Two greased gears with 1.30 mm bores turn on this fixed axle in a miniature gearbox. Measured from its lower end, a brass bush with a 1.26 mm bore grips it from 0 to 3.95 mm, the gears run from 4.0 to 11.4 mm, and a cover bush with a 1.29 mm bore and a 0.3 mm funnel slips over it from 11.45 to 14.15 mm. At stall, tooth forces of 76 N centred at 6.95 mm and 170 N centred at 9.75 mm push it the same way; the yearly need is 10,000.

One plain diameter has to give three fits. At 1.28 mm the pin is 0.02 mm over the lower bush and grips, 0.02 mm under the gears and lets them run, and 0.01 mm under the cover bush and slips in. A stepped pin would need more grinding and gain nothing.

The forces add up to 246 N on a very thin axle. Bending stress depends on how firmly the bushes hold the ends; I estimate up to about 1,500 MPa with the loosest seats, still to be tested. That calls for hardened 100Cr6, which also resists wear under the gears. The pin is cut from bar, hardened and ground.

The length is 13.95 mm: flush with the lower bush's end and 0.2 mm short of the cover bush's. Both ends have a 0.15 mm chamfer, one to start the press fit and the other to enter the funnel. With both ends alike, it cannot be fitted the wrong way round.

The part in CadQuery (millimetres):

```python
"""Main pin."""

import cadquery as cq

# pinion, wheel, face, backlash
stages = [(7, 26, 0.5, 0.03), (8, 26, 0.5, 0.03), (8, 26, 1.1, 0.03), (9, 25, 1.7, 0.03), (10, 26, 3.4, 0.03)]
faces = [face for pinion, wheel, face, backlash in stages]
first_wheel_y = 25.05
wheel_gap = 0.25
wheel_ys = [first_wheel_y + sum(face + wheel_gap for face in faces[:k]) for k in range(len(stages))]
main_bore = 1.3
pin_play = 0.02
pin_chamfer = 0.15
pin_reach = 2.5
main_pin_y = 21.8
main_cover_bush_y = wheel_ys[4] + faces[4]
main_pin_l = main_cover_bush_y + pin_reach - main_pin_y
bore = main_bore
length = main_pin_l

pin = (
    cq.Workplane("XY")
    .circle((bore - pin_play) / 2)
    .extrude(length)
    .edges("%CIRCLE")
    .chamfer(pin_chamfer)
)

result = pin
```
